Design the front right upright of a 2.4 m high exhibit frame that is bolted together on site. Heights count from its lower end, which stands on a steel foot whose top is 12.5 mm above the floor. A plug on its upper end adds the last 5 mm of the frame's height. Rails lie on its front face at 25.4 and 2,347.5 mm, with one bolt each. On its outer face sit the foot rail (bolts at 11.4 and 39.4), a corner gusset (245.4), the rail that supports the robot's bridge (1,885.4) and the head rail (2,333.5 and 2,361.5). A bracing wire's eye bolt passes from front to back at 1,932.5. All are M6, each in a 9.525 mm sleeve that takes the clamping force. A visitor may push with 100 N at 1.5 m. It must be light enough to carry in by hand; one is needed a year.

Bending from the visitor's push governs, and it can come from any side, so a square tube fits. I choose 38.1 mm aluminium with a 1.2 mm wall, which weighs about 1.1 kg. Suppose this post took the whole 100 N alone. The gusset is stiff only front to back, so a sideways push would bend the post most at the foot rail's upper bolt hole. The stress there would be 100 x 1,461 / 1,700 = 86 MPa, well under the alloy's 170 MPa or so.

So thin a wall would buckle inward under a tight M6 bolt. Every hole is therefore 9.6 mm through both walls, to take the sleeves. The front-to-back hole at the foot lies midway between the two sideways ones, 14 mm from each, so the crossing sleeves pass with 4.5 mm between them. The same happens at the head.

The tube is sawn to 2,382 mm and drilled in a jig, since the holes must meet six other pieces. It stays bare.

The model, in CadQuery:

```python
"""Front post."""

import cadquery as cq

SIDES = (-1, 1)
POST = 38.1
SMALL = 15.875
CRUSH_HOLE = 9.6
FRAME_WALL = 1.2
FRAME_H, PLUG_H = 2400, 5  # frame's height
FOOT_T = 9.53
PAD_H = 3
FOOT_H = PAD_H + FOOT_T
END_RAIL_H = 50.8
END_BOLTS = 28
GUSSET_REACH = 220
RAIL_Z = (FOOT_H + END_RAIL_H / 2, 2360)
TRACK_Z = 1890
SIDE_RAIL_Z = TRACK_Z + SMALL / 2
GUY_Z = 1945

# Heights of the holes in the frame, by the axis they run along
HOLES_X = [*(z + s * END_BOLTS / 2 for z in RAIL_Z for s in SIDES), RAIL_Z[0] + GUSSET_REACH, SIDE_RAIL_Z]
HOLES_Y = [*RAIL_Z, GUY_Z]

length = FRAME_H - PLUG_H - FOOT_H
inside = POST - 2 * FRAME_WALL

post = (
    cq.Workplane("XY")
    .rect(POST, POST)
    .extrude(length)
    .edges("|Z")
    .fillet(0.4)
    .cut(cq.Workplane("XY").rect(inside, inside).extrude(length))
)

for plane, heights in (("YZ", HOLES_X), ("XZ", HOLES_Y)):
    drills = (
        cq.Workplane(plane)
        .pushPoints([(0, z - FOOT_H) for z in heights])
        .circle(CRUSH_HOLE / 2)
        .extrude(POST, both=True)
    )
    post = post.cut(drills)

result = post
```
